On top of a drone's wing stands a removable vertical surface whose 20 mm square spar plugs about 55 mm deep into a beech rib. The rib's slot is open on its starboard face and has to be closed there, so that the spar is held both ways. Air load at 150 km/h bends the spar sideways with 25 N m at the wing's skin.

The closing piece lies between the wing's skins. Measured from the leading edge, a frame stands 165 mm aft, where the skins are about 83 mm apart inside; from 119 mm aft, an engine cowl needs everything above 36 mm over a level line through that edge kept clear. The wing sits 2° nose up to this line. Three are built each year.

The spar's foot levers against the slot's sides. Over roughly 35 mm between the two pressure zones, 25 N m becomes about 0.7 kN on the closing piece. It must bridge a slot 20.3 mm wide without splitting.

I use 6 mm beech with its grain running fore and aft, along the rib's and across the slot. Taking 0.8 kN on a patch 26 mm high gives about 2 N m of bending, or 13 MPa. Across the grain the same board could split.

The piece is routed flat to the rib's full outline: up to both skins, back to the frame, and stepped down under the cowl's rim. That gives a large glue face on both sides of the slot and below it, so no screws are needed. A 36 mm hole passes through it near the rear.

The part in FreeCAD (millimetres):

```python
"""Socket cheek. Closes the rib's slot, so that the spar bears on wood both ways. x aft, y up; the wing's leading edge is at (868, 795)."""

import math

import FreeCAD as App
import Part
from FreeCAD import Vector

BOND = 0.15  # glue line
COWL_NOSE = (995, 839)
SKIN = 1.2
EDGE = 1  # half the thickness of a trailing edge
CENTRE = 144
TIP_X = 1765
WING_Y, WING_Z, INCIDENCE = 868, 795, 2
WING = (((CENTRE, 0, 572, 0.15), (TIP_X, 100, 396, 0.15)), 0.02)  # NACA 2415
UPPER_Z = 830
SPAR_Y = 1065
JOINER = (40, 55, 3, 4)
MAIN_FRAME = (SPAR_Y - JOINER[0] / 2, 12)
CHEEK_T = 6


def station(stations, x):
    """Leading edge, chord, thickness and the leading edge's sweep at x along the span."""
    (x0, e0, c0, t0), (x1, e1, c1, t1) = stations
    f = (x - x0) / (x1 - x0)
    return e0 + (e1 - e0) * f, c0 + (c1 - c0) * f, c0 * t0 + (c1 * t1 - c0 * t0) * f, (e1 - e0) / (x1 - x0)


def half_thickness(u):
    """NACA four-digit thickness, at the square root u of the share of the chord."""
    return 5 * (0.2969 * u - 0.126 * u ** 2 - 0.3516 * u ** 4 + 0.2843 * u ** 6 - 0.1036 * u ** 8)


def foil(panel, x, u, inset=0.0):
    """A point of the section at x: u runs from -1 at the lower trailing edge over 0 at the nose to 1 at the upper one."""
    stations, max_camber = panel
    edge, chord, thick, sweep = station(stations, x)

    def outer(u):
        s = u * u
        camber = max_camber * (s * (0.8 - s) / 0.16 if s < 0.4 else (1 - s) * (0.2 + s) / 0.36)
        return edge + s * chord, camber * chord + (thick * half_thickness(abs(u)) + EDGE * s) * math.copysign(1, u)

    (y, z), (ya, za), (yb, zb) = outer(u), outer(u - 1e-5), outer(u + 1e-5)
    step = math.hypot(yb - ya, zb - za)
    ny, nz = (za - zb) / step, (yb - ya) / step
    depth = inset * math.hypot(1, ny * sweep)
    return Vector(x, y - depth * ny, z - depth * nz)


AT_WING = App.Placement(Vector(0, WING_Y, WING_Z), App.Rotation(Vector(1, 0, 0), -INCIDENCE))


def rib_outline(x, inset=SKIN + BOND, end=0.95, count=56):
    """The room inside the wing's skins at x; a rib's own x and y are the aircraft's y and z."""
    points = []
    for k in range(count + 1):
        p = AT_WING.multVec(foil(WING, x, -end + 2 * end * k / count, inset))
        points.append(Vector(p.y, p.z, 0))
    curve = Part.BSplineCurve()
    curve.interpolate(Points=points, Parameters=[float(k) for k in range(count + 1)])
    return Part.Face(Part.Wire([curve.toShape(), Part.makeLine(points[-1], points[0])]))


cheek = rib_outline(CENTRE).extrude(Vector(0, 0, CHEEK_T))

aft = Part.makeBox(600, 200, CHEEK_T, Vector(MAIN_FRAME[0] - MAIN_FRAME[1], WING_Z - 100, 0))

# clears the cowl's rim
rim = Part.makeBox(100, 40, CHEEK_T, Vector(COWL_NOSE[0] - 8, UPPER_Z + 1, 0))
rim = rim.makeFillet(6, [e for e in rim.Edges if e.BoundBox.ZLength > CHEEK_T / 2])

hole = Part.makeCylinder(18, CHEEK_T, Vector(995, 798, 0))

result = cheek.cut(aft).cut(rim).cut(hole)
Part.show(result)
```
